A reducer with a 60 mm round body comes from behind through a 61 mm hole in a 15 mm steel slide, and its front face must end 8 mm in front of the slide. This part holds it there. From the shaft's axis, the slide has M6 threads at ±28 mm both ways, and its nearest edges are 37 and 38.5 mm away. The reducer has a 40 mm pilot 3 mm high and four M5 threads on a 52 mm circle. Its pulley carries a belt 25 mm in front of the reducer's face that pulls sideways with up to 632 N; the drive weighs about 2.5 kg. Each robot has two, so 600 are made a year.

The reducer's face stands proud of the slide, so the part has to be a cup as well as a flange. It is a 70 mm square of 6061-T6, 20 mm thick, which stays inside the slide's edges.

From behind, a 61 mm recess 8 mm deep takes the end of the reducer. At its floor a 40 mm bore, 4 mm deep, centres the pilot. The 12 mm left in front carry the four M5 screws, and a 30 mm hole passes the shaft.

The recess leaves 4.5 mm of wall at the middle of each side. The M6 screws therefore go in the corners, where 5.8 mm remain between their holes and the recess.

The belt pulls 33 mm in front of the slide: 632 x 0.033 = 21 N m, or about 370 N on a pair of screws 56 mm apart. Milling suits it, because bore and recess must share one axis.

The part in build123d (millimetres):

```python
"""Lift motor plate. Origin: on the shaft's axis at the reducer's face, z pointing forward; the slide's front is at z = -8."""

import math
from types import SimpleNamespace as Sizes
from build123d import *

X, Y, Z = Vector(1, 0, 0), Vector(0, 1, 0), Vector(0, 0, 1)
BOTH = (-1, 1)
CLEAR = {3: 3.4, 4: 4.5, 5: 5.5, 6: 6.6, 8: 9, 12: 13.5}
SINK = {4: 8.2, 5: 9.5, 6: 11, 8: 14}
MOUNT_T = 12
PILOT_DEPTH = 4
SMALL = Sizes(  # 60 mm frame and HTD 5M belt
    name="Small", frame=60, length=84, adapter=30, pilot=40, circle=52, screw=5, shaft=14, key=5, key_l=16, key_depth=3, set_screw=(5, 10),
    motor_pilot=50, motor_circle=70, motor_shaft=14, motor_shaft_l=30, hub=40, hub_screw=12,
    pitch=5, teeth=30, outside=46.6, flange=51, width=15, band=1.7, tooth=2.1, groove=3.2,
    idler=50, bearing="6900", bore=10, ring=13.8, race=22, race_w=6, lip=2, circlip=(23, 1), axle_screw=(6, 30), axle_hole=6.6,
    clamp_l=30, clamp_w=32, grip_t=6, clamp_t=10, clamp_sink=0, clamp_holes=(20, 24), clamp_screw=(4, 16), pull_screw=5)
SLIDE_SINK = 7
LIFT_RECESS = 8
REDUCER_HOLE = 61
LIFT_PLATE, LIFT_PLATE_HOLES = 70, 56


def grid(du, dv, about=(0, 0)):
    return [(about[0] + a * du / 2, about[1] + b * dv / 2) for a in (BOTH if du else (0,)) for b in (BOTH if dv else (0,))]


def square_on(circle):
    return grid(circle / math.sqrt(2), circle / math.sqrt(2))


def on_z(z, points):
    return [(x, y, z) for x, y in points]


def frame(at, z=Z, x=None):
    return Location(Plane(at, x_dir=x or (Y if abs(Vector(z).X) > 0.9 else X), z_dir=z))


def outline(corners):
    """A face from corners (u, v) or (u, v, radius)."""
    spots, edges, ends = [Vector(c[0], c[1]) for c in corners], [], []
    for k, corner in enumerate(corners):
        here = spots[k]
        back, on = (spots[k - 1] - here).normalized(), (spots[(k + 1) % len(spots)] - here).normalized()
        if len(corner) < 3:
            ends.append((here, here))
            continue
        r, half = corner[2], math.radians(back.get_angle(on)) / 2
        ends.append((here + back * (r / math.tan(half)), here + on * (r / math.tan(half))))
        edges.append(Edge.make_three_point_arc(ends[-1][0], here + (back + on).normalized() * (r / math.sin(half) - r), ends[-1][1]))
    edges += [Edge.make_line(a[1], b[0]) for a, b in zip(ends, ends[1:] + ends[:1]) if (a[1] - b[0]).length > 1e-6]
    face = Face(Wire(edges))
    return face if face.normal_at().Z > 0 else -face


def rectangle(us, vs, r=0):
    return outline([(u, v, r) if r else (u, v) for u, v in ((us[0], vs[0]), (us[1], vs[0]), (us[1], vs[1]), (us[0], vs[1]))])


def span(size, middle=0):
    return middle - size / 2, middle + size / 2


def along_z(zs, *faces, mode=Mode.ADD):
    extrude([Plane.XY.offset(zs[0]) * f for f in faces], amount=zs[1] - zs[0], dir=Z, mode=mode)


def block(xs, ys, zs, r=0, mode=Mode.ADD):
    along_z(zs, rectangle(xs, ys, r), mode=mode)


def bosses(d, points, way, length, mode=Mode.ADD):
    with Locations(*[frame(p, way) for p in points]):
        Cylinder(d / 2, length, align=(Align.CENTER, Align.CENTER, Align.MIN), mode=mode)


def holes(d, points, way, depth):
    bosses(d, points, way, depth, Mode.SUBTRACT)


def counterbores(size, points, way, depth, sink):
    holes(CLEAR[size], points, way, depth)
    holes(SINK[size], points, way, sink)


def drive_seat(drive):
    """In a motor plate: the reducer's H7 pilot bore and screw holes."""
    holes(drive.pilot, [(0, 0, 0)], Z, PILOT_DEPTH)
    holes(drive.shaft + 16, [(0, 0, 0)], Z, MOUNT_T)
    counterbores(drive.screw, on_z(MOUNT_T, square_on(drive.circle)), -Z, MOUNT_T, drive.screw)


with BuildPart() as plate:
    block(span(LIFT_PLATE), span(LIFT_PLATE), (-LIFT_RECESS, MOUNT_T), 6)
    holes(REDUCER_HOLE, [(0, 0, 0)], -Z, LIFT_RECESS)
    drive_seat(SMALL)
    counterbores(6, on_z(MOUNT_T, grid(LIFT_PLATE_HOLES, LIFT_PLATE_HOLES)), -Z, MOUNT_T + LIFT_RECESS, SLIDE_SINK)

result = plate.part
```
